- Closes the floor of a collet socket: the tap's shank can rest on it, and it keeps coolant and chips out of the spring chamber behind.
- Screws into M22 × 1. Its front face lies 40 mm behind the nose; a shoulder with an 18 mm opening lies at 46 mm.
- Thread runs from 40 to 44 mm, then a relief.
- A fixed part behind comes to within 0.5 mm of the shoulder's plane.
- Reached only from the front, down a 22.4 mm socket.
- If a tap slips back in its collet, it can push with up to 2,000 N.
- Removed for service; 3,000 a year.

It is a plain threaded disc, 6 mm thick, so it fills the space from socket floor to shoulder and does not stand out behind, where only 0.5 mm is free.

The shoulder takes the tap's push, not the thread. After the 0.7 mm edge chamfer the contact ring runs from 18 to 20.6 mm, about 79 mm², so 2,000 N gives 25 MPa.

Driving it from the front without letting coolant through calls for a blind socket: a 5 mm hexagon, 3 mm deep. Its pilot hole reaches 4.7 mm at the drill point, which leaves 1.3 mm of closed floor. Sealant on the thread shuts the other path.

Tempered 42CrMo4 bar keeps the small socket from rounding when the plug is undone for service. It is turned, threaded, broached and blackened.

CAD program (OpenSCAD, mm):

```openscad
// Tap stop. z = 0 is its front face, 40 mm behind the nose; z counts away from the nose.

$fn = 96;

STOP_M = 22;
STOP_L = 6;
STOP_CHAMFER = 0.7;
// key socket
HEX_AF = 5;
HEX_L = 3;
HEX_PILOT_D = 5.1;
HEX_PILOT_L = 3.8;
eps = 0.01;

// A blind hole, upward from z = 0, that ends in the point of a 140 degree drill.
module drilled_hole(d, length) {
    rotate_extrude()
        polygon([
            [0, -eps],
            [d / 2, -eps],
            [d / 2, length],
            [0, length + d / 2 * tan(20)]
        ]);
}

// The room of a hexagon socket and its pilot hole, upward from z = 0.
module key_socket() {
    translate([0, 0, -eps])
        cylinder(h = HEX_L + eps, r = HEX_AF / 2 / cos(30), $fn = 6);
    drilled_hole(HEX_PILOT_D, HEX_PILOT_L);
}

module stop() {
    difference() {
        rotate_extrude()
            polygon([
                [0, 0],
                [STOP_M / 2 - STOP_CHAMFER, 0],
                [STOP_M / 2, STOP_CHAMFER],
                [STOP_M / 2, STOP_L - STOP_CHAMFER],
                [STOP_M / 2 - STOP_CHAMFER, STOP_L],
                [0, STOP_L]
            ]);
        key_socket();
    }
}

stop();
```
